A radio-controlled yard machine has its receiver inside a sealed aluminium body, and the 2.4 GHz signal needs a way in. There is a 28 mm round hole through the flat 5 mm deck. Design the piece that closes it. A self-adhesive patch aerial, 20 mm across and 0.8 mm thick, must sit centrally on its inner side, level with the deck's outer face or below. Nothing may reach below the underside of the deck, where wiring runs. The deck is exposed to sun, rain, mud and knocks, and the body is to be IP65. We need 1,500 a year.

The piece must let radio through and stand sunlight, so it is black ASA, injection moulded in a mould that opens straight along the axis.

A 35 mm flange, 1.5 mm thick, lies on the deck. It overlaps the hole by 3.5 mm all round, which gives the adhesive a ring to seal on. Its upper edge is chamfered 0.6 mm.

Under it a skirt 27.8 mm across centres the disc in the 28 mm hole with 0.1 mm of play a side. The skirt is 4 mm deep, so it ends 1 mm short of the deck's underside. It is a ring about 1.5 mm thick, not a solid plug: that spares the top the deep sink of a thick lump as it cools, and it leaves a flat pocket 24.6 mm across for the 20 mm aerial. As the ring is as thick as the flange, a faint sink mark may still show above it; to avoid that, it would have to be about 0.9 mm thick, 60% of the flange. The mark harms neither the seal nor the radio, so the thicker ring stays.

CAD program (build123d, mm):

```python
"""Deck disc. Closes the window through which the radio sees out of the metal body."""

from build123d import *

DECK_T = 5
DISC_D = 35
DISC_T = 1.5
DISC_HOLE_D = 28


def turned(*points):
    """A half section in the XZ plane, from (radius, z) corners."""
    with BuildSketch(Plane.XZ) as section:
        Polygon(*points, align=None)
    return section.sketch


r, plug = DISC_D / 2, DISC_HOLE_D / 2 - 0.1
section = turned((0, 0), (plug - 1.6, 0), (plug - 1.5, -DECK_T + 1), (plug - 0.5, -DECK_T + 1), (plug - 0.05, -DECK_T + 1.4), (plug, 0), (r, 0), (r, DISC_T - 0.6), (r - 0.6, DISC_T), (0, DISC_T))
with BuildPart() as disc:
    revolve(section, Axis.Z)

result = disc.part
```
